Two 8 mm drain holes, 12 mm apart, open through the 2 mm outdoor wall of a door sill, 10.5 mm above its base. Design a cover that keeps wind from blowing rain back into them while the water runs out freely. Level with the drains, two 4 mm holes, 38 mm apart and centred on the pair, are there to hold it; behind the wall is a hollow chamber that can't be reached. The cover goes on by hand, without tools, and lives in sun and rain where feet may knock it. Two go on each door, which makes 4,000 a year.

The cover has to push in from the front, hold from behind and survive a kick, so it is moulded in one piece from TPE.

It is a hood of 52 x 16 mm that stands 7 mm off the sill. Walls of 1.5 mm close the front, top and sides. The underside is open, which leaves a slot about 49 mm wide and 5.5 mm deep, well over the 100 mm² of the two drain holes, and wind has no straight way in.

Two pegs at 38 mm fit the 4 mm holes. Behind the wall each swells to 4.8 mm, so the barb must squeeze through by 0.4 mm a side and then holds. The pegs are hollow, which lets them yield on the way in, and their ends taper to 3.4 mm to find the holes. A draft of 3 degrees on the hood, and barbs this small in a soft material, let the piece strip from its mould.

The model, in CadQuery:

```python
"""Drain cover. A hood that is open below, on two hollow pegs with barbs.

+Y is up and +Z points outdoors. The origin lies on the sill's outdoor face, midway between the drain holes and 10.5 above the sill's base.
"""

import cadquery as cq

WALL = 2
PEG_D = 4
PEG_PITCH = 38
HOOD_W, HOOD_H, HOOD_T, HOOD_WALL = 52, 16, 7, 1.5


def turned(*points):
    return (
        cq.Workplane("XZ")
        .polyline([(d / 2, z) for d, z in points])
        .close()
        .revolve(360, (0, 0, 0), (0, 1, 0))
    )


def patch(x0, x1, y0, y1, radius):
    outline = cq.Sketch().rect(x1 - x0, y1 - y0).vertices().fillet(radius)
    return cq.Workplane("XY", origin=((x0 + x1) / 2, (y0 + y1) / 2, 0)).placeSketch(outline)


hood = patch(-HOOD_W / 2, HOOD_W / 2, -HOOD_H / 2, HOOD_H / 2, 3).extrude(HOOD_T, taper=3)
hood = hood.cut(
    patch(HOOD_WALL - HOOD_W / 2, HOOD_W / 2 - HOOD_WALL, -HOOD_H, HOOD_H / 2 - HOOD_WALL, 1.5)
    .extrude(HOOD_T - HOOD_WALL, taper=3)
)

peg = turned(
    (2.4, -WALL - 3),
    (PEG_D - 0.6, -WALL - 3),
    (PEG_D + 0.8, -WALL - 0.4),
    (PEG_D, -WALL),
    (PEG_D, 0),
    (PEG_D + 0.2, HOOD_T - 1),
    (2, HOOD_T - 1),
)
for side in (-1, 1):
    hood = hood.union(peg.translate((side * PEG_PITCH / 2, 0, 0)))

result = hood
```
